On the side of a wet-cleaning robot sits a charging socket that must stay dry between charges. Its lid is opened by hand once or twice a day and must not get lost. All positions are from the socket's centre.
- Socket: flange 42 mm across, standing 2 mm off the cover; round opening 20 mm across and 18 mm deep.
- Cover: flat plastic wall, 2.5 mm thick, with two 6 mm holes 30 mm to each side and 50 mm above.
- Behind the wall: 20 mm free at the holes.
- When open, the lid must leave the whole flange free for the plug.
- Exposure: spray, detergent, 5 to 40 °C.
- Yearly need: 300.

One rubber piece can be lid, hinge, seal and fixing at once. EPDM stands water and detergent and survives repeated folding. It is pressed in a two-part mould.

The flap is 108 × 120 mm and 5 mm thick. A hollow plug, 20.6 mm across, presses into the 20 mm opening and holds the flap shut. A recess 43 mm wide and 2.2 mm deep clears the flange, so the flap lies flat on the cover.

Two 6 mm studs hang it in the cover's holes. Their 7.6 mm barbs sit behind the 2.5 mm wall, and long tails pull them through. A groove 36 to 42 mm above the centre leaves 2 mm of rubber to fold at; it lies under the studs and above the flange. A second groove at the lower edge, 36 mm wide, admits a fingertip. The front has a sunk field 54 mm square.

The model, in CadQuery:

```python
"""Flap."""

import cadquery as cq

SIDES = (-1, 1)  # left, right, seen from outside
SHELL_WALL = 2.5
FLAP = (108, 120, 18)
FLAP_STUDS, STUD_D, FLAP_FOLD = (30, 50), 6, 39  # the flap hangs on two studs, and folds up at a groove under them


def pad(width, height, radius):
    return cq.Sketch().rect(width, height).vertices().fillet(radius).reset()


def turned(points):
    """A section (radius, height) revolved about z."""
    return cq.Workplane("XZ").polyline(points).close().revolve(360, (0, 0, 0), (0, 1, 0))


flap = cq.Workplane("XY").placeSketch(
    pad(*FLAP),
    pad(FLAP[0] - 2, FLAP[1] - 2, FLAP[2] - 1).moved(cq.Location(cq.Vector(0, 0, 5))),
).loft(ruled=True)
flap = flap.cut(cq.Workplane(obj=cq.Solid.makeCone(21.5, 21, 2.2)))  # room for the socket's flange
flap = flap.union(turned([(7, 2.2), (7, -8), (9.6, -8), (10.3, -6), (10.3, 2.2)]))  # plug
flap = flap.cut(cq.Workplane("XY", origin=(0, 0, 5 - 0.6)).placeSketch(pad(54, 54, 4)).extrude(0.6 + 0.5))

r = STUD_D / 2
stud = turned([(0, 0), (r, 0), (r, -SHELL_WALL), (r + 0.8, -SHELL_WALL), (r - 1, -8), (r - 1, -14), (0, -14)])  # drawn through by their tails
for side in SIDES:
    flap = flap.union(stud.translate((side * FLAP_STUDS[0], FLAP_STUDS[1], 0)))

# one groove to fold at, and one for a fingertip
for width, y, length in ((FLAP[0] + 4, FLAP_FOLD - 3, 6), (36, -FLAP[1] / 2 - 2, 14)):
    flap = flap.cut(cq.Workplane("XY", origin=(0, y, 0)).box(width, length, 3, centered=(True, False, False)))

result = flap
```
